A chain tensioner works like a turnbuckle with a spring inside: turning its tube draws two eyebolts in or out. Your part closes the tube's upper end and holds the upper eyebolt.

Measure along the axis from the centre of that eye. The tube is 60 mm outside, its mouth is at 40, and it has an M56 x 1.5 internal thread 10 mm long. The eyebolt is M14 left-hand, threaded from 19 to 62. In use it moves up to 21 mm out and 7 mm in. The eye's head has a radius of 14 mm. The piston's face rests at 56 and must be stopped after 6 mm of travel toward the eye.

The pull is 5 kN, or 6.5 at the end of the spring's stroke. The crew turns the whole tube with a spanner, in the wet. Two per machine, 300 a year.

Three things set the length. The inner face must be at 50 to stop the piston. The eye comes in as far as 21, so I start the cap at 26 and keep 5 mm between them. That leaves 24 mm of M14 left-hand thread. With the eyebolt 21 mm out, 15 mm is still engaged, a little more than its diameter.

The outer thread, M56 x 1.5, engages over 7 mm behind a short relief. Under 6.5 kN it shears with only about 10 MPa. A 60 mm flange, flush with the tube, seats on the tube's mouth.

The spanner needs a grip, so the first 8 mm are a hexagon of 36 across flats. I turn the cap from free-cutting bar, cut both threads on the lathe and mill the hexagon afterwards. It is blackened.

The part in build123d (millimetres):

```python
"""Spring cap."""

from build123d import *

def steps(z, *rows):
    """One side of a turned piece, from z on: (diameter, to z), or (diameter, diameter, to z) for a taper."""
    points = []
    for *d, end in rows:
        points += [p for p in ((d[0] / 2, z), (d[-1] / 2, end)) if p not in points]
        z = end
    return points


def profile(outside, inside=None, edge=0.5):
    """The half section (r, z) of a turned piece, with its square outer edges chamfered."""
    ring = outside + (inside or [(0, outside[0][1]), (0, outside[-1][1])])[::-1]
    points = []
    for k, p in enumerate(ring):
        before, after = ring[k - 1], ring[(k + 1) % len(ring)]
        a, b = Vector(*before) - Vector(*p), Vector(*after) - Vector(*p)
        square = p[0] > 0 and abs(a.dot(b)) < 1e-6 and b.cross(a).Z > 0
        if square and edge and min(a.length, b.length) > 2.2 * edge:
            points += [(round(p[0] + v.X * edge, 4), round(p[1] + v.Y * edge, 4)) for v in (a.normalized(), b.normalized())]
        else:
            points.append(p)
    return points


def half_section(points):
    return Face(Wire.make_polygon([(r, 0, z) for r, z in points]))


EYE_THREAD = 14
CAN_D = 60
CAN_Z = (40, 139)
CAN_THREAD = (56, 1.5, 10)
PISTON_Z = (56, 64, 160)
SPRING_STROKE = (-6, 6)
CAP_HEX, CAP_Z = 36, (26, 34, PISTON_Z[0] + SPRING_STROKE[0])
SPRING_CAP = profile(steps(CAP_Z[0], (41, CAP_Z[1]), (CAN_D, CAN_Z[0]), (CAN_THREAD[0] - 2.4, CAN_Z[0] + 3), (CAN_THREAD[0], CAP_Z[2])), steps(CAP_Z[0], (EYE_THREAD, CAP_Z[2])))

with BuildPart() as cap:
    revolve(half_section(SPRING_CAP), Axis.Z)
    with BuildSketch(Plane.XY.offset(CAP_Z[0])):
        Circle(CAN_D / 2)
        RegularPolygon(CAP_HEX / 2, 6, major_radius=False, mode=Mode.SUBTRACT)
    extrude(amount=CAP_Z[1] - CAP_Z[0], mode=Mode.SUBTRACT)

result = cap.part
```
